Metal powder rises to the printer's bed in an upright barrel, on a piston. A little of it gets past the piston's seals. This part catches it under the barrel, before it falls on the lift's ball screw and rails.

Distances count from the barrel's axis and its lower end.

- Barrel's end face: stainless steel, 142 mm outside, 132 mm inside.
- Piston: in a bore of 130 mm, stroke 120 mm, at up to 20 mm/s. At its lowest it stops 5 mm above the barrel's end.
- Air must pass freely in and out under the piston.
- Piston rod: 30 mm across. It runs through the part, and may stand 0.5 mm off the axis.
- A motor bracket stands 77 mm from the axis, at the same height.
- The part is fitted from below, over the rod's free end, and comes off for emptying when seals are changed.
- For new seals the piston is screwed off its rod and lifted out at the barrel's top.
- Load: at most 40 g of powder.
- 60 needed a year.

A flat disc is enough to catch the powder, but not to carry it away. Powder that passes the seals runs down the barrel's wall and slides into the pan's well, 45 mm from the hole for the rod.

That hole is 33 mm wide. It leaves 1.5 mm round the rod, and still 1 mm when the rod stands 0.5 mm off the axis. The same gap lets the barrel breathe. The piston moves (13,270 − 707) mm² × 20 mm/s = 251 cm³/s of air through 148 mm², which is 1.7 m/s, too slow to build up pressure.

The pan's flange is 144 mm across, so it covers the barrel's end face with 1 mm to spare and stays 5 mm clear of the motor bracket. Four M3 screws on a 136.5 mm circle go up into the barrel's wall.

The pan is taken down with the powder in it. On a flat disc, the powder that leans on the barrel's wall would lie only 6 mm from the edge, and closer still to the open screw holes, and would spill onto the ball screw and rails. So it lies in a well, 124 mm wide and 8 mm deep, and the screw holes are in the flange above it. 40 g of steel powder is about 10 cm³. Heaped all round against the well's wall, at a slope of 35°, it stands about 6 mm high, which is 2 mm below the flange. Spread out, it lies less than 1 mm deep, and a collar, 3 mm high, keeps it from the hole for the rod.

The well can't be wider, because the screws' heads need a flat seat. That leaves a narrow shoulder inside the barrel, where a gram or two can rest beside the screw holes. So while the piston is out for new seals, the shoulder is brushed clean into the well, through the open barrel. Only then do the four screws come out, and the pan is lowered and carried level.

It is made from 1.5 mm stainless sheet, which carries 40 g of powder easily and won't rust into it. The blank is laser-cut, the well is spun over a former, which suits 60 a year, and the collar is drawn up with a punch. The screw holes are drilled last, because they lie only 1.5 mm from the well's bend.

The model, in FreeCAD:

```python
"""Feed pan."""

import math

import FreeCAD as App
import Part
from FreeCAD import Vector


def circle(diameter, count, start=0):
    """Places (u, v) evenly round a bolt circle."""
    turns = [math.radians(start + 360 * k / count) for k in range(count)]
    return [(diameter / 2 * math.cos(a), diameter / 2 * math.sin(a)) for a in turns]


CLEARANCE = 3.4
SHEET = 1.5
FEED_BORE, BARREL_WALL = 130, 6
ROD = 30
WELL, WELL_DEPTH = 124, 8  # holds the powder below the screw holes, and leaves the screws' heads a flat seat
COLLAR = 3  # height above the well's floor, round the rod
BEND = 1.5  # inside radius
PAN_BOLTS = [Vector(x, y, -SHEET) for x, y in circle(FEED_BORE + 6.5, 4, 45)]


def disc(d, z):
    """A cylinder on the z axis."""
    return Part.makeCylinder(d / 2, z[1] - z[0], Vector(0, 0, z[0]))


def rounded(shape, radius, rings):
    """Rounds circular edges, each given by its diameter and level."""
    edges = [e for e in shape.Edges for d, level in rings
             if abs(e.Length - math.pi * d) < 0.01 and abs(e.CenterOfMass.z - level) < 0.01]
    return shape.makeFillet(radius, edges)


bore = FEED_BORE

hole, floor, under = ROD + 3, -WELL_DEPTH, -WELL_DEPTH - SHEET
collar, outside = hole + 2 * SHEET, WELL + 2 * SHEET
part = disc(bore + 2 * BARREL_WALL + 2, (-SHEET, 0)).fuse(disc(outside, (under, -SHEET)))
part = part.cut(disc(WELL, (floor, 0)).cut(disc(collar, (floor, floor + COLLAR))))
part = part.cut(disc(hole, (under, floor + COLLAR)))
part = rounded(part, BEND, [(outside, -SHEET), (WELL, floor), (collar, floor)])
part = rounded(part, BEND + SHEET, [(WELL, 0), (outside, under), (hole, under)])
for p in PAN_BOLTS:
    part = part.cut(Part.makeCylinder(CLEARANCE / 2, SHEET, p))

result = part
Part.show(result)
```
